- Projects from a removable drone wing into the body, where one hand screw locks the wing on.
- Datum: y outward from the aircraft's centreline, z up from the chord plane; the tab is centred on x 451.
- Wing root rib: 3 mm thick, y 375.3 to 378.3, with a 22.2 × 8.2 mm slot from z -2.1 to 6.1.
- Body pocket: 23.6 mm wide, floor at z -2, roof at z 6.3, open from y 341 outward.
- Lock screw: M4, from below at y 356; it reaches z 5.
- A 16 mm tube at x 368 locates the wing and carries its bending.
- Loads at 4 g: about 30 N up or down as the wing twists about that tube, and 24 N outward from its 0.6 kg.
- Locked and freed at every outing. 120 a year, two per aircraft.

The screw is turned at every outing, so it needs a metal thread that can't be drawn out. I use a flanged brass M4 insert, put in from above: the screw pulls from below and seats the flange harder. A counterbore 0.9 mm deep sinks the flange below the tab's top.

The tab is 22 × 8 mm, thick enough for a 7 mm insert. With 30 N at the screw, 19 mm from the rib, the bending is 580 N mm and the stress 580 / 235 = 2.5 MPa. Sintered PA12 is therefore ample, and it makes tab and flange in one piece without a tool.

The flange is 38 × 16 × 2.5 mm and lies on the rib's outer face. A pull on the wing presses it against the rib, so it doesn't depend on glue. A 2 mm chamfer on the tip leads it into the pocket. The pocket leaves 0.8 mm each side, so the tab doesn't fight the tube that locates the wing.

The part in CadQuery (millimetres):

```python
"""Lock tab. x counts from the tab's middle, which is x 451 on the aircraft; y and z are the aircraft's."""

import cadquery as cq

JOINT_Y = 375
JOINT_GAP = 0.6
PLY = 3
LOCK_Y = 356
TAB_W = 22
TAB_Z = (-2, 6)
TAB_TIP_Y = 346
LOCK_INSERT = (5.5, 7)
LOCK_FLANGE = (13, 0.8)
RIB_Y = (JOINT_Y + JOINT_GAP / 2 + PLY / 2, 560, 730, 890)

y = RIB_Y[0] + PLY / 2 + 0.05
tab = (
    cq.Workplane("XY", origin=(0, TAB_TIP_Y, TAB_Z[0]))
    .box(TAB_W, y - TAB_TIP_Y, TAB_Z[1] - TAB_Z[0], centered=(True, False, False))
    .faces("<Y")
    .edges()
    .chamfer(2)
)
flange = cq.Workplane("XY", origin=(0, y, TAB_Z[0] - 4)).box(
    TAB_W + 16, 2.5, TAB_Z[1] - TAB_Z[0] + 8, centered=(True, False, False)
)

result = (
    tab.union(flange)
    .copyWorkplane(cq.Workplane("XY", origin=(0, 0, TAB_Z[1])))
    .pushPoints([(0, LOCK_Y)])  # the insert goes in from above, 0.05 tight
    .cboreHole(LOCK_INSERT[0] - 0.05, LOCK_FLANGE[0] + 0.4, LOCK_FLANGE[1] + 0.1)
)
```
